On the left thigh of an exoskeleton, a block on the thigh's shaft must limit and lock how far the leg turns under the hip. Sixty a year, indoors. Datum: shaft axis and the block's top face; angles run from outboard toward the back.

The shaft is 22 mm, with a 5 mm crosswise pin 11 mm down. The hip part above turns on a bush flange 30 mm across. From it a 5 mm stop pin reaches 3 mm down at radius 18.5, angle 123 degrees. The leg must turn 30 degrees toe-out and 5 toe-in.

A latch, hinged on the hip part 52 mm above the block, swings in from the outer side. Its tip is 10 mm wide, lies 16 to 21 mm out and reaches 12 mm down; a user finds its place by feel. An 8 mm guide rod with an M8 end hangs 31 mm behind the axis and keeps the telescope from twisting. The length clamp meets the block 22 mm down. The wearer's thigh is 24 mm inboard.

Stop, latch and rod all have to agree in angle, so one milled block of 7075 carries them, with bore, thread and slot cut in one set-up.

The block is 22 mm thick and bored 22 mm for the shaft; a pressed 5 mm pin fixes the two. The stop slot is 5.2 mm wide and 5 deep, on the 18.5 mm radius. Its length gives 30 degrees one way and 5 the other. Its inner edge is at 15.9 mm, just outside the bush's flange.

The latch's notch is 10.2 mm wide, for little shake in walking, and flares by 2 mm a side at its mouth to lead the tip in. Behind, the outline narrows to a nose round the M8 thread, with 4 mm of metal beyond it. The inner side stops 17 mm from the axis, 7 clear of the thigh.

The part in CadQuery (millimetres):

```python
"""Thigh head left. Pinned on the thigh slider; carries the guide rod, the rotation stop's slot and the latch's notch.
From the shaft's axis, x runs outboard and y to the back; z counts up from the knee's axis, so the block's top face is at z = 292."""

import math
import cadquery as cq

ROTATION_RANGE = (-5, 30)
TIGHT = 0.02
SIDE_PLAY = 0.2
YOKE_HALF = 16
HEAD_Z, TURN_STOP_R, TURN_STOP_AT, TURN_STOP_D = (270, 292), 18.5, 123, 5
LATCH_TIP = 10
LATCH_LEAD = 2
SLIDER_D = 22
ROD_D = 8
ROD_Y = 31


def polar(r, angle, about=(0, 0)):
    return about[0] + r * math.cos(math.radians(angle)), about[1] + r * math.sin(math.radians(angle))


def arc_slot(plane, r, start, end, width):
    inner, outer, middle = r - width / 2, r + width / 2, (start + end) / 2
    return (
        plane.moveTo(*polar(inner, start))
        .threePointArc(polar(inner, middle), polar(inner, end))
        .tangentArcPoint(polar(outer, end), relative=False)
        .threePointArc(polar(outer, middle), polar(outer, start))
        .tangentArcPoint(polar(inner, start), relative=False)
        .close()
    )


def latch_way(start, mouth):
    """The notch that takes the latch's tip, with a lead-in at each side."""
    half = (LATCH_TIP + SIDE_PLAY) / 2
    side = [(start, half), (mouth - LATCH_LEAD, half), (mouth, half + LATCH_LEAD)]
    return side + [(x, -y) for x, y in reversed(side)]


z0, z1 = HEAD_Z
base = cq.Workplane("XY", origin=(0, 0, z0))

# corners (x, y, radius)
side = [(YOKE_HALF + 6, -13, 3), (YOKE_HALF + 6, 13, 3), (8, ROD_Y + 8, 5), (-8, ROD_Y + 8, 5), (-YOKE_HALF - 1, 22, 10), (-YOKE_HALF - 1, -YOKE_HALF, 12), (12, -YOKE_HALF, 8)]
part = base.polyline([(x, y) for x, y, _ in side]).close().extrude(z1 - z0)
for x, y, r in side:
    part = part.edges("|Z").edges(cq.selectors.NearestToPointSelector((x, y, (z0 + z1) / 2))).fillet(r)

notch = (
    cq.Workplane("XY", origin=(0, 0, z0))
    .polyline(latch_way(YOKE_HALF - SIDE_PLAY, YOKE_HALF + 6))
    .close()
    .extrude(z1 - z0)
)
part = part.cut(notch)

part = (
    part.faces(">Z")
    .workplane(origin=(0, 0, z1))
    .cskHole(SLIDER_D, SLIDER_D + 2 * 0.5, 90)
    .pushPoints([(0, ROD_Y)])
    .hole(ROD_D)
)

stop_slot = arc_slot(
    cq.Workplane("XY", origin=(0, 0, z1)),
    TURN_STOP_R,
    TURN_STOP_AT - ROTATION_RANGE[1] + 0.3,
    TURN_STOP_AT - ROTATION_RANGE[0] - 0.3,
    TURN_STOP_D + 0.2,
).extrude(-5)
pin_hole = (
    cq.Workplane("YZ", origin=(YOKE_HALF, 0, (z0 + z1) / 2))
    .circle((5 - TIGHT) / 2)
    .extrude(-2 * YOKE_HALF)
)

result = part.cut(stop_slot).cut(pin_hole)
```
